Two thin sheets, a deck above and a floor below, stick out from the frame at the nose of a spraying drone. Alone, each would shake. A rib on each side must tie them together.

Datum: the deck's underside at the rib's rear end. Distances run toward the nose.

- The deck is level and 1.5 mm thick. The floor lies 78.9 mm below it at the datum and rises 9° toward the nose.
- Both sheets have 4.5 mm holes for M4 screws, on one line, 12 and 113 mm from the rear end. On the floor this is measured along its slope.
- Once the bay is assembled, screws can be turned only from outside. Nobody can hold a nut inside.
- The nose carries about 1 kg of equipment and cover, at up to 3.9 g: the rotors' full 1720 N on the 45 kg craft with its tank empty.
- It sits inside a covered bay, in constant vibration from the rotors.

The craft needs one on each side, so 600 a year.

About 19 N a rib is little load; what counts is a stiff connection between the two sheets. A web with a flange at top and bottom gives that from one piece of 1.5 mm 5052-H32, laser-cut and bent twice.

The rib is 125 mm long. The upper flange is level and the lower one follows the floor's 9°, so both lie flat and the screws don't pull the sheets out of shape. The web tapers from 79 mm overall height at the rear to about 59 mm at the front.

Each flange has two 5.4 mm holes for self-clinching M4 nuts. They are pressed in before assembly, so screws from outside find a fixed thread. The web stands 11 mm to one side of the screw line, which clears the nuts and the bend's 3 mm radius.

Two 34 mm windows lighten the web. They lie on its middle line, where they cost the least stiffness.

The part in CadQuery (millimetres):

```python
"""Front rib."""

import math
import cadquery as cq

SIDES = (1, -1)
SHEET = 1.5
BEND_R = 3
CLINCH = {4: (5.4, 7.9), 5: (6.4, 8.7)}  # hole and body of a self-clinching nut
FRAME_H = 80
FLOOR_KNEE = -338
FLOOR_RISE = 9
FRONT_RIB = (165, -345)
RIB_L = 125
RIB_WEB = 11
RIB_LIP = 7
RIB_END = 12
RIB_SCREWS, RIB_WINDOW, CLINCH_HOLE = (RIB_END, RIB_L - RIB_END), 34, CLINCH[4][0]
X = cq.Vector(1, 0, 0)
Z = cq.Vector(0, 0, 1)


def sin(degrees):
    return math.sin(math.radians(degrees))


def cos(degrees):
    return math.cos(math.radians(degrees))


def tan(degrees):
    return math.tan(math.radians(degrees))


def rib_flanges(rise):
    """Outer faces of a rib's upper and lower flange: z outward, y along the flange from its middle. The rib runs to +y from the origin."""
    drop = FRAME_H + (FRONT_RIB[1] - FLOOR_KNEE) * tan(rise)
    along = cq.Vector(0, cos(rise), sin(rise))
    return [
        cq.Plane(origin=(0, RIB_L / 2, 0), xDir=X, normal=Z),
        cq.Plane(origin=Z * -drop + along * (RIB_L / 2), xDir=X, normal=along.cross(X)),
    ]


def rib_web(rise):
    """The flat between the two bends, with its two windows."""
    corners = [
        flange.toWorldCoords((0, s * RIB_L / 2, -BEND_R - SHEET))
        for flange in rib_flanges(rise)
        for s in SIDES
    ]
    windows = [
        (corners[1] + corners[2]) * ((1 - share) / 2) + (corners[0] + corners[3]) * (share / 2)
        for share in (0.28, 0.72)
    ]
    return (
        cq.Workplane("YZ", origin=(-RIB_WEB, 0, 0))
        .polyline([(p.y, p.z) for p in corners])
        .close()
        .pushPoints([(p.y, p.z) for p in windows])
        .circle(RIB_WINDOW / 2)
        .extrude(SHEET / 2, both=True)
    )


def rib_lip():
    """A flange with its bend and screw holes, outer face on XY."""
    outer = BEND_R + SHEET
    bend_x = -RIB_WEB - SHEET / 2 + outer  # centre of the bend, at z = -outer
    lip = (
        cq.Workplane("XZ")
        .moveTo(RIB_LIP, 0)
        .lineTo(bend_x, 0)
        .threePointArc(
            (bend_x - outer * cos(45), -outer + outer * sin(45)),
            (bend_x - outer, -outer),
        )
        .lineTo(bend_x - BEND_R, -outer)
        .threePointArc(
            (bend_x - BEND_R * cos(45), -outer + BEND_R * sin(45)),
            (bend_x, -SHEET),
        )
        .lineTo(RIB_LIP, -SHEET)
        .close()
        .extrude(RIB_L / 2, both=True)
    )
    holes = (
        cq.Workplane("XY")
        .pushPoints([(0, u - RIB_L / 2) for u in RIB_SCREWS])
        .circle(CLINCH_HOLE / 2)
        .extrude(2 * SHEET, both=True)
    )
    return lip.cut(holes)


rise = FLOOR_RISE

lip = rib_lip()
rib = rib_web(rise)
for flange in rib_flanges(rise):
    rib = rib.union(cq.Workplane(obj=lip.val().moved(cq.Location(flange))))

result = rib
```
